A long shaft takes one motor's drive through a robot's forearm to its wrist, inside a turning tube of 22 mm bore. Positions are in mm from its rear end.

- Spur gear, bore Ø20: 0 to 19, on a flat key 6 × 4 × 16 centred at 10.
- Lip seals for Ø20: 20 to 25 and 1,006 to 1,013.
- Rear bearing 6004: 31 to 43. It is already in its housing when that is slid over the shaft, and nothing can back up a press there.
- Plain bronze bush, bore Ø20.07: 785 to 805.
- Mitre gear, bore Ø20: 1,088 to 1,108, on a key 6 × 6 × 16 centred at 1,099.
- Front bearing 6004: 1,109 to 1,121, pressed on at the bench.
- 28 Nm peak, reversing; 3,200 rpm.
- 200 a year.

Stress is not the problem: 16 × 28,000 / (π × 20³) = 18 MPa. Whirling is. The longest span, from rear bearing to bush, is 758 mm. A solid 20 mm steel bar of that span, taken alone, whirls at about 4,200 rpm, above the 3,200 required, and leaves 1 mm to the tube all round.

So the shaft is one diameter almost throughout: C45 bar sawn to 1,121 mm and ground. It is hardened between the keyways, where the seals and the bush run.

The last 45 mm at the rear is ground to 19.96 mm. The waiting bearing slides on to it without force and is fixed with retaining compound. The front seat keeps its full 20 mm for a press fit.

The rear keyway is 2.5 mm deep for its flat key, the front one 3.5 mm. Both ends taper by 1.2 mm a side over 2 mm, to lead the shaft through seals and bearing.

The model, in CadQuery:

```python
"""Inner shaft, along z. Its rear end is at z = -171, so a position from that end is z + 171."""

import cadquery as cq

FOREARM_LENGTH = 1070
FIT = 0.02
KEY_WIDTH, KEY_LENGTH = 6, 16  # DIN 6885
SHAFT_D = 20
A6_APEX = -180
BEVEL_KEY = 38
LIP_LEAD = (1.2, 2)
A5_PULLEY_X = -140
SPUR_X = -171
KEY_SUNK = 3.5
LOW_KEY_SUNK = 2.5
INNER_SPAN = (SPUR_X, 950)
TAIL_D, TAIL_END = SHAFT_D - 2 * FIT, A5_PULLEY_X + 14  # no anvil backs the inner shaft in the wrist, so its rear bearing slides on to this tail and is bonded
INNER_KEYS = (SPUR_X + 10, FOREARM_LENGTH + A6_APEX + BEVEL_KEY)

across, along = LIP_LEAD
start, end = INNER_SPAN
INNER_SHAFT_PROFILE = [
    (0, start),
    (TAIL_D / 2 - across, start),
    (TAIL_D / 2, start + along),
    (TAIL_D / 2, TAIL_END),
    (SHAFT_D / 2, TAIL_END),
    (SHAFT_D / 2, end - along),
    (SHAFT_D / 2 - across, end),
    (0, end),
]


def keyway(z, depth):
    return (
        cq.Workplane("YZ", origin=(SHAFT_D / 2 - depth, 0, z))
        .slot2D(KEY_LENGTH, KEY_WIDTH, 90)
        .extrude(depth + 1)
    )


result = (
    cq.Workplane("XZ")
    .polyline(INNER_SHAFT_PROFILE)
    .close()
    .revolve(360, (0, 0, 0), (0, 1, 0))
    .cut(keyway(INNER_KEYS[0], LOW_KEY_SUNK))
    .cut(keyway(INNER_KEYS[1], KEY_SUNK))
)
```
